A clothes rack's user sets the height of a rail by turning this piece with bare fingers, at 1 to 2 N m. With z = 0 at its lower end when tight, it runs on a plastic spigot, 22 mm across and reaching up to z = 23, whose right-hand ridge is 25 mm over its crest with 3 mm pitch, 15° flanks and four turns from about z = 1.3; it must push down on a split collet's flange (21.3 mm across, 1.4 mm thick, top at z = 29.5) and pull the collet up again when undone, while a painted 16 mm tube slides through. A fitting on the tube comes down to z = 38, the sleeve below must stay clear for 3 mm of retightening, and 400,000 pieces are needed a year for a cheap indoor product.

PP suits a cheap, tough hand part, and the body is injection moulded. Eight raised ribs bring the grip to 33 mm across, where 1.5 N m needs about 91 N at the fingertips. The barrel narrows upward from 29.5 to 20.5 mm as the bore does, and it ends at z = 36, under the fitting.

Inside, a flat roof at z = 29.5 drives the collet. A bead of 20.5 mm bore below it lets the flange snap in and then draws the collet out. The bead stretches only 5% as it strips off the core.

The thread would stretch 14%, too much to strip. Our moulds have no unscrewing cores, so it is cut afterwards and runs out into a 5 mm wide relief groove. Its lead angle is about 2.3°, well under the friction angle, so the nut stays where it is left.

The part in CadQuery (millimetres):

```python
"""Lock nut."""

from math import radians, tan
import cadquery as cq

DRAFT = 1
BORE_DRAFT = 0.6
PLAY = 0.6  # round a sliding tube, with room for its powder coat
UPPER_D = 16
SPIGOT_H = 26
NUT_H, NUT_D, NUT_TOP_D, NUT_SKIRT_H, NUT_EDGE_R = 36, 29.5, 20.5, 14, 0.6
NUT_RIBS, NUT_RIB_W, NUT_RIB_H, NUT_RIB_L = 8, 3.2, 1.8, 29
THREAD_D, THREAD_DEPTH, PITCH, FLANK = 25, 1.5, 3, 15  # trapezoidal
NUT_ROOT_W = 1.3
THREAD_PLAY = 0.4
TURNS, THREAD_START, RIDGE_SINK = 4, 1.5, 0.2
RELIEF_Z, RELIEF_W, RELIEF_D = 13.5, 5, 25.6  # the nut's thread is cut, since the shop has no unscrewing cores, and ends in this groove
NUT_BORE_D, BEAD_Z, ROOF_Z = 22.2, 27.5, 29.5  # heights from the nut's lower end
BEAD_D, BEAD_H = 20.5, 0.5  # the collet's flange snaps in behind it, so that undoing the nut draws the wedge out


def slope(angle):
    return tan(radians(angle))


SLIDE_R = (UPPER_D + PLAY) / 2
ROOT_D, NUT_ROOT_D = THREAD_D - 2 * THREAD_DEPTH, THREAD_D + THREAD_PLAY


def turned(*corners):
    """A solid of revolution about z, from its (radius, z) corners."""
    return cq.Workplane("XZ").polyline(corners).close().revolve(360, (0, 0, 0), (0, 1, 0))


def thread_turns(tip_d, tip_w, starts):
    """Turns of the spigot's right-hand ridge or of the nut's groove, each of which starts on +y at one of these heights."""
    root, tip = ROOT_D / 2 - RIDGE_SINK, tip_d / 2
    base = tip_w / 2 + (tip - root) * slope(FLANK)
    turn = (
        cq.Workplane("XZ")
        .polyline([(root, -base), (tip, -tip_w / 2), (tip, tip_w / 2), (root, base)])
        .close()
        .sweep(cq.Wire.makeHelix(PITCH, PITCH, ROOT_D / 2), isFrenet=True)
        .rotate((0, 0, 0), (0, 0, 1), 90)
    )
    return [turn.translate((0, 0, z)).val() for z in starts]


def nut_barrel(proud):
    """The nut's outer form; with proud, that of its ribs."""
    r = NUT_D / 2 + proud
    outline = (
        cq.Workplane("XY")
        .moveTo(r, 0)
        .lineTo(r - NUT_SKIRT_H * slope(DRAFT), NUT_SKIRT_H)
        .tangentArcPoint((NUT_TOP_D / 2 + proud, NUT_H), relative=False)
        .lineTo(0, NUT_H)
        .lineTo(0, 0)
        .close()
    )
    # the outer corner of the top
    section = cq.Sketch().face(outline.val()).vertices(">(1,9,0)").fillet(NUT_EDGE_R)
    return cq.Workplane("XZ").placeSketch(section).revolve(360, (0, 0, 0), (0, 1, 0))


def nut_bore():
    """Room for the spigot, then the bead and groove for the collet's flange, the roof and the tube's way out."""
    r, bead = NUT_BORE_D / 2, BEAD_D / 2
    return turned((0, 0), (RELIEF_D / 2, 0), (r + SPIGOT_H * slope(BORE_DRAFT), THREAD_DEPTH), (r, SPIGOT_H), (bead, BEAD_Z - BEAD_H), (bead, BEAD_Z),
                  (bead + BEAD_H, BEAD_Z + BEAD_H), (bead + BEAD_H, ROOF_Z), (SLIDE_R + (NUT_H - ROOF_Z) * slope(DRAFT), ROOF_Z), (SLIDE_R, NUT_H), (0, NUT_H))


def nut_moulding():
    return (
        cq.Workplane("XY")
        .polarArray(NUT_D / 2, 0, 360, NUT_RIBS)
        .rect(NUT_D / 2, NUT_RIB_W)
        .extrude(NUT_RIB_L, taper=DRAFT)
        .intersect(nut_barrel(NUT_RIB_H))
        .union(nut_barrel(0))
        .cut(nut_bore())
    )


def make_lock_nut():
    nut = nut_moulding()
    turns = thread_turns(NUT_ROOT_D, NUT_ROOT_W, [THREAD_START + k * PITCH for k in range(-1, TURNS + 1)])
    nut = nut.newObject([nut.val().cut(*turns)]).clean()
    r, end = RELIEF_D / 2, RELIEF_Z + RELIEF_W
    return nut.cut(turned((0, RELIEF_Z - r), (r, RELIEF_Z), (r, end), (0, end)))  # its flank chamfers the thread's end


result = make_lock_nut()
```
